This is the left half of a survey aircraft's rear fuselage, between the wing bay and a detachable tail cone. Measure x aft from the spinner's tip, y from the centre plane and z from the ground. It runs from x 778, where the body is 168 mm wide and lies between z 186 and 365, to x 1185, where it is 74 mm wide between z 241 and 345. It meets its right-hand partner on the centre plane, and rings and frames fit inside.

A hatch with its hinge deck needs an opening in the back from x 803 to 966, 59 mm to the side at the front, 46 mm at x 945 and 34 mm from there on. A tail lock of 21.6 x 8.6 mm comes through the back and needs a slot of 22 x 9 mm, centred at x 1127. A leg's plinth of 48.6 x 19.6 mm comes through the belly and needs an opening of 49 x 20 mm from x 1106. The tail pushes up or down with 30 N at x 1345. It flies in drizzle, from -10 to 50 °C. We need 150 a year.

The shape is a large, doubly curved half-body with little load. At the front of the hatch opening the tail's force gives 30 N x 540 mm on roughly 15,000 mm³, about 1 MPa. Stiffness in handling and cheap forming matter more than strength.

I form it from ASA sheet in a hollow tool, so that the outside takes the tool's surface, and paint it. The wall is 1.25 mm. At 150 a year a simple forming tool pays where an injection mould of this size wouldn't.

The half leaves the tool sideways. Back and belly would run parallel to that pull at the seam, so both lean by 1.5° there. The seam edge is trimmed 0.09 mm short of the centre plane and the front end 0.1 mm short, for glue. The rear end is 0.1 mm short too, but as clearance: the tail cone there comes off and isn't glued. Half the hatch opening, half the lock's slot and half the plinth's opening are routed after forming, so the tool stays plain.

CAD program (FreeCAD, mm):

```python
"""Left rear shell."""

import math
import FreeCAD as App
import Part
from FreeCAD import Vector

BOND = 0.1  # glue line
SEAM = 0.09  # half of the glue line between two formed halves
HULL = [  # x, half width, back, belly
    (75, 38, 294, 218), (120, 58, 315, 208), (180, 79, 334, 198), (260, 98, 352, 188), (360, 108, 363, 181),
    (480, 108, 368, 180), (620, 100, 369, 180), (778, 84, 365, 186), (920, 66, 358, 199), (1060, 49, 351, 216),
    (1185, 37, 345, 241), (1320, 28, 339, 274), (1420, 21, 334, 298), (1464, 14, 329, 313)]
FULLNESS = [(75, 0), (170, 0.6), (280, 0.95), (450, 1), (780, 1), (1000, 0.75), (1200, 0.45), (1464, 0.4)]  # 0 round, 1 flat-backed
HULL_DRAFT = math.tan(math.radians(1.5))
HULL_STEP = 35
SHELL = 1.25
NOSE_X, JOINT_X, CONE_X = 75, 778, 1185
LOCK_X, LOCK_SLOT = 1127, (22, 9)
HATCHES = {
    "Rear": ([(803, 59, 10), (945, 46, 5)], 23, 966)}
TAIL_PLINTH = [(1106, 10, 5), (1155, 10, 5)]


def block(x0, x1, y0, y1, z0, z1):
    return Part.makeBox(x1 - x0, y1 - y0, z1 - z0, Vector(x0, y0, z0))


def whole(half):
    """A symmetric outline from the corners of its right half."""
    return [(x, -y, r) for x, y, r in half] + half[::-1]


def outline(corners):
    """A face through anticlockwise corners (x, y, radius)."""
    points, ends = [Vector(x, y, 0) for x, y, r in corners], []
    for k, (x, y, radius) in enumerate(corners):
        point = points[k]
        a = (point - points[k - 1]).normalize()
        b = (points[(k + 1) % len(points)] - point).normalize()
        turn = a.getAngle(b)
        reach = radius * math.tan(turn / 2)
        middle = point + (b - a).normalize() * (radius / math.cos(turn / 2) - radius)
        ends.append((point - a * reach, middle, point + b * reach))
    edges = []
    for k, (start, middle, end) in enumerate(ends):
        edges.append(Part.LineSegment(ends[k - 1][2], start).toShape())
        edges.append(Part.Arc(start, middle, end).toShape())
    return Part.Face(Part.Wire(edges))


def prism(face, z0, z1):
    return face.translated(Vector(0, 0, z0)).extrude(Vector(0, 0, z1 - z0))


def fair(rows):
    """A natural cubic spline through rows (x, values...), as a function of x."""
    xs, count = [r[0] for r in rows], len(rows)
    steps = [b - a for a, b in zip(xs, xs[1:])]
    columns = []
    for values in list(zip(*rows))[1:]:
        lean, rest, bends = [0] * count, [0] * count, [0] * count
        for i in range(1, count - 1):
            pivot = 2 * (steps[i - 1] + steps[i]) - steps[i - 1] * lean[i - 1]
            kink = (values[i + 1] - values[i]) / steps[i] - (values[i] - values[i - 1]) / steps[i - 1]
            lean[i], rest[i] = steps[i] / pivot, (6 * kink - steps[i - 1] * rest[i - 1]) / pivot
        for i in range(count - 2, 0, -1):
            bends[i] = rest[i] - lean[i] * bends[i + 1]
        columns.append((values, bends))

    def value(x):
        i = min(max(sum(k <= x for k in xs) - 1, 0), count - 2)
        b = (x - xs[i]) / steps[i]
        a = 1 - b
        return [a * v[i] + b * v[i + 1] + ((a ** 3 - a) * m[i] + (b ** 3 - b) * m[i + 1]) * steps[i] ** 2 / 6 for v, m in columns]
    return value


def spline(points, ends):
    """A cubic through points at parameters 0, 1, 2..., with the derivatives ends at its two ends."""
    last = len(points) - 1
    lean, rest = [0], [points[0] + ends[0] * (1 / 3)]
    for i in range(1, last):
        before = 1 / 4 if i == 1 else 1 / 6
        after = 1 / 4 if i == last - 1 else 1 / 6
        pivot = 1 - before - after - before * lean[-1]
        rest.append((points[i] - rest[-1] * before) * (1 / pivot))
        lean.append(after / pivot)
    poles = [points[-1], points[-1] - ends[1] * (1 / 3)]  # from the far end back
    for r, k in zip(rest[::-1], lean[::-1]):
        poles.append(r - poles[-1] * k)
    poles.append(points[0])
    curve = Part.BSplineCurve()
    curve.buildFromPolesMultsKnots(poles[::-1], [4] + [1] * (last - 1) + [4], [float(i) for i in range(last + 1)], False, 3)
    return curve.toShape()


hull_row, fullness = fair(HULL), fair(FULLNESS)


def hull_point(x, turn, inset=0):
    """(y, z) on the right half at station x; turn runs from 0 on the back to pi on the belly."""
    def outer(x, turn):
        (half, back, belly), full = hull_row(x), max(fullness(x)[0], 0)
        widest = belly + (back - belly) * (0.5 + 0.1 * full)
        power, high = (2 + 1.4 * full, back - widest) if math.cos(turn) > 0 else (2 + 0.7 * full, widest - belly)
        reach = (abs(math.sin(turn)) ** power + abs(math.cos(turn)) ** power) ** (-1 / power)
        y = half * reach * math.sin(turn)
        return y, widest + (high - HULL_DRAFT * y) * reach * math.cos(turn)
    (y, z), (y0, z0), (y1, z1) = outer(x, turn), outer(x, turn - 1e-4), outer(x, turn + 1e-4)
    run = math.hypot(y1 - y0, z1 - z0)
    ny, nz = (z0 - z1) / run, (y1 - y0) / run
    ya, za = outer(x + 0.01, turn)
    depth = inset * math.hypot(1, ((ya - y) * ny + (za - z) * nz) / 0.01)
    return y - ny * depth, z - nz * depth


def hull_section(x, inset):
    points = [Vector(x, *hull_point(x, math.pi * k / 16, inset)) for k in range(17)]
    for k in (0, -1):
        points[k] = Vector(x, 0, points[k].z)
    out, back = Vector(0, 1, -HULL_DRAFT), Vector(0, -1, -HULL_DRAFT)
    right = spline(points, [out * points[1].y, back * points[-2].y])
    # runs on past the seam, with its draft
    rim = Part.makePolygon([points[-1], points[-1] + back * 8, points[0] - out * 8, points[0]])
    return Part.Wire([right, *rim.Edges])


def hull(inset, x0, x1):
    """The right half of the fuselage between two stations, inset below its outer surface."""
    first, last = (x0 - NOSE_X) // HULL_STEP, -((NOSE_X - x1) // HULL_STEP)
    stations = [NOSE_X + HULL_STEP * k for k in range(first - 1, last + 2)]
    return Part.makeLoft([hull_section(x, inset) for x in stations], True, False, False, 8)


def hatch_opening(hatch):
    """The opening in the shells: the hatch and the deck that carries its hinges."""
    corners, hinge_y, deck_x = HATCHES[hatch]
    return outline(whole([*corners, (corners[-1][0], hinge_y + 11, 5), (deck_x, hinge_y + 11, 5)]))


def oblong(x, y, length, width, radius):
    return outline([(x + i * length / 2, y + j * width / 2, radius) for i, j in ((-1, -1), (1, -1), (1, 1), (-1, 1))])


def make_right_rear_shell():
    shell = hull(0, JOINT_X, CONE_X)
    shell = shell.common(block(JOINT_X + BOND, CONE_X - BOND, SEAM, 200, 0, 500))
    shell = shell.cut(hull(SHELL, JOINT_X, CONE_X))
    for face in (hatch_opening("Rear"), oblong(LOCK_X, 0, *LOCK_SLOT, 4.2)):
        shell = shell.cut(prism(face, 285, 400))
    return shell.cut(prism(outline(whole(TAIL_PLINTH)), 150, 250))


part = make_right_rear_shell()

result = part.mirror(Vector(0, 0, 0), Vector(0, 1, 0))
Part.show(result)
```
